A motor under a deck swings a small table of cover glasses. The spindle links the two.

Heights are from the motor's face, on its axis.
- Motor shaft: 5 mm diameter, ending at 18, with a flat 0.5 mm deep over the last 15 mm. Torque up to 0.28 N m.
- A fixed acetal sleeve, bore 16.08 mm, guides the spindle from 8 to 52. A 3.4 mm hole in its side at height 14 admits a hex key.
- The table's underside is at 60. The table is 5 mm thick and held by two M3 × 10 screws, 4 mm either side of the axis along its arm. Two 2.5 mm pins, 8 long, stand half in the spindle, 5 mm either side across the arm.
- A hand may lean on the table with 20 N, 109 mm out; the motor's bearings must be spared.
- Solvent vapour; slow part-turns.
- Yearly need: 250.

The sleeve is there to take the tilt of a hand's push, so the spindle has to fill it: 16 mm diameter, with 0.08 mm of play. It is turned from 6061-T6 bar in two chuckings.

It runs from height 9 to 60, so it is 51 mm long. A 5.02 mm bore, 12 mm deep, takes 9 mm of the motor's shaft and leaves 3 mm free above it. An M3 set screw at height 14, in line with the sleeve's key hole, bears on the flat. A 4 mm screw ends 2 mm below the surface, so it cannot scrape the sleeve.

The top has two M3 threads 7 mm deep and two press-fit pin holes of 2.48 mm, 4.5 mm deep. The pins fix the table's place and angle, and the screws only clamp. Leaning on the table gives 20 N × 109 mm = 2.2 N m, or about 4 MPa across the drilled top end.

A plain spindle does not spare the motor's bearings: only the set screw holds it up, so the whole 20 N runs down the motor's shaft, and motors of this size are commonly rated for about 10 N that way. This one therefore has a shoulder, 18 mm in diameter from height 52 to 60, that rests on the sleeve. A neck under it, 15 mm in diameter and 1 mm long, leaves no turned radius in the corner, so the shoulder sits flat; the lean gives about 7 MPa there. The spindle goes in after the sleeve, whose own screws are tightened only once the spindle has centred it. Last, the spindle is pressed down while the set screw is tightened through the key hole.

The model, in CadQuery:

```python
"""Holder spindle. z = 0 is its top face, 60 above the motor's face; the table's arm points to -Y.

DECK_Z and TABLE_Z are heights above the bench, where the motor's face is at 232."""

import cadquery as cq

LEAD_IN = 0.4
DECK_Z = (232, 240)
DECK_TOP = DECK_Z[1]
MOTOR_SHAFT = 5
SHAFT_BORE = MOTOR_SHAFT + 0.02
TABLE_Z = (292, 297)
TABLE_T = TABLE_Z[1] - TABLE_Z[0]
TABLE_PINS = [(-5, 0), (5, 0)]
PITCH = 0.5  # M3

SPINDLE_H, SPINDLE_D = TABLE_Z[0] - DECK_TOP - 1, 16
SLEEVE_H = 44  # it stands on the deck
SHOULDER_D, SHOULDER_Z = 18, DECK_TOP + SLEEVE_H - TABLE_Z[0]  # the shoulder rests on the sleeve
TABLE_SCREWS = [(0, -4), (0, 4)]  # M3x10
TAP_DEPTH = 10 - TABLE_T + 4 * PITCH  # blind with room for the tap past the screw's tip

d, low = SPINDLE_D, -SPINDLE_H
profile = [
    (SHAFT_BORE + 2 * LEAD_IN, low), (d - 1, low), (d, low + 0.5),
    (d, SHOULDER_Z - 1), (d - 1, SHOULDER_Z - 1), (d - 1, SHOULDER_Z),  # a neck, so that the shoulder sits flat
    (SHOULDER_D, SHOULDER_Z), (SHOULDER_D, -0.5), (SHOULDER_D - 1, 0), (0, 0),
    (0, low + 12), (SHAFT_BORE, low + 12), (SHAFT_BORE, low + LEAD_IN),
]  # (diameter, z)

spindle = (
    cq.Workplane("XZ")
    .polyline([(diameter / 2, z) for diameter, z in profile])
    .close()
    .revolve(360, (0, 0, 0), (0, 1, 0))
)

# Tapped holes and pin holes for the table
spindle = (
    spindle.copyWorkplane(cq.Workplane("XY"))
    .pushPoints(TABLE_SCREWS)
    .hole(3, TAP_DEPTH)
    .pushPoints(TABLE_PINS)
    .hole(2.48, 4.5)
)

# M3 set screw, from the outside into the bore
set_screw = cq.Workplane("XZ", origin=(0, 0, low + 5)).circle(3 / 2).extrude(d)
spindle = spindle.cut(set_screw)

result = spindle
```
